This is the first gear after the motor in a switch's gearbox, and it runs fastest of all the wheels. It is one of 12,000 a year.

- It meshes with a steel pinion on the motor shaft: 12 teeth, module 0.8, 20°, profile shift +0.3, at 2,200 rpm. Centre distance 26.64 mm. The ratio is to be 4.5.
- It sits on a steel hub with an external spline of 17 teeth, module 1, 19 mm over the tips, and must pass its torque to it.
- An overload ring inside the hub slips at 1 N m, so that is the most it ever carries.
- Another pinion, 21.9 mm over its tips, turns 33.8 mm from this wheel's axis at the same depth.
- Between the case's boss and the next wheel there are 10.4 mm along the axis.
- Greased, in a closed case. It should be quiet.

A plastic wheel against a steel pinion is quiet at 2,200 rpm, and the load allows it. At 1 N m the tooth force is 1 / 0.0216 = 46 N. Over 6 mm of width, with a form factor of 0.41, that is 46 / (6 x 0.8 x 0.41) = 23 MPa, which acetal carries.

The ratio asks for 54 teeth, and the centre distance leaves them unshifted. The wheel is 44.8 mm over its tips, and clears the neighbouring pinion by about 0.45 mm. A coarser module would not fit.

It is injection-moulded over the steel hub, so the spline's teeth are cast into the acetal and need no fit or key.

Both faces are hollowed by 1.5 mm between radii 12 and 18 mm. That leaves a 3 mm web between a rim and a hub ring of about 2.5 mm, so the wall stays even and the teeth shrink evenly.

The part in build123d (millimetres):

```python
"""First wheel. Acetal, moulded over a splined hub."""

from math import acos, cos, degrees, pi, radians, sin, tan
from build123d import *

CUT = Mode.SUBTRACT
SIDES = (1, -1)


def polar(radius, angle, about=(0, 0)):
    return about[0] + radius * cos(radians(angle)), about[1] + radius * sin(radians(angle))


ROOT = 1
STAGES = ((0.8, 12, 54), (1, 12, 55), (1.5, 12, 46))  # module, pinion, wheel
PRESSURE_ANGLE = 20
HUB_SPLINE = (1, 17, 0)
FIRST_WHEEL_W = 6
FIRST_HUB = 24


def outline(z, corners, r=0, plane=Plane.XY):
    with BuildSketch(plane.offset(z), mode=Mode.PRIVATE) as sketch:
        Polygon(*corners, align=None)
        if r:
            fillet(sketch.vertices(), r)
    return sketch.sketch


def teeth(z, module, count, shift):
    """A spur gear's involute outline, with a tooth on +x, round roots and 0.15 modules of backlash in a pair."""
    pitch, pressure = module * count / 2, radians(PRESSURE_ANGLE)
    tip, working, root = (pitch + module * (shift + height) for height in (1, -1, -1.3))
    base, step = pitch * cos(pressure), 360 / count
    foot = max(base, working)

    def flank(r, side, centre):
        roll = acos(min(base / r, 1))
        half = (pi / 2 + 2 * shift * tan(pressure) - 0.075) / count + tan(pressure) - pressure - tan(roll) + roll
        return polar(r, centre + side * degrees(half))

    with BuildSketch(Plane.XY.offset(z), mode=Mode.PRIVATE) as sketch:
        with BuildLine(mode=Mode.PRIVATE) as tooth:
            for side in SIDES:
                ThreePointArc(*(flank(r, side, 0) for r in (foot, (foot + tip) / 2, tip)))
                if foot > working:
                    Line(flank(working, side, 0), flank(foot, side, 0))
            ThreePointArc(flank(tip, -1, 0), (tip, 0), flank(tip, 1, 0))
            ThreePointArc(flank(working, 1, 0), polar(root, step / 2), flank(working, -1, step))
        make_face([edge.rotate(Axis.Z, k * step) for k in range(count) for edge in tooth.edges()])
    return sketch.sketch


def wheel_teeth(z, stage):
    return teeth(z, STAGES[stage][0], STAGES[stage][2], 0)


def web_recess(face, depth, inner, outer):
    """The half section of the hollow between a wheel's hub and its rim."""
    lean = abs(depth) / 4
    corners = [(inner - lean, face - depth), (outer + lean, face - depth), (outer - lean, face + depth), (inner + lean, face + depth)]
    return outline(0, corners, ROOT, Plane.XZ)


with BuildPart() as wheel:
    extrude(wheel_teeth(0, 0), FIRST_WHEEL_W)
    for face, way in ((0, 1), (FIRST_WHEEL_W, -1)):
        revolve(web_recess(face, way * 1.5, FIRST_HUB / 2, 18), Axis.Z, mode=CUT)
    extrude(teeth(0, *HUB_SPLINE), FIRST_WHEEL_W, mode=CUT)

result = wheel.part
```
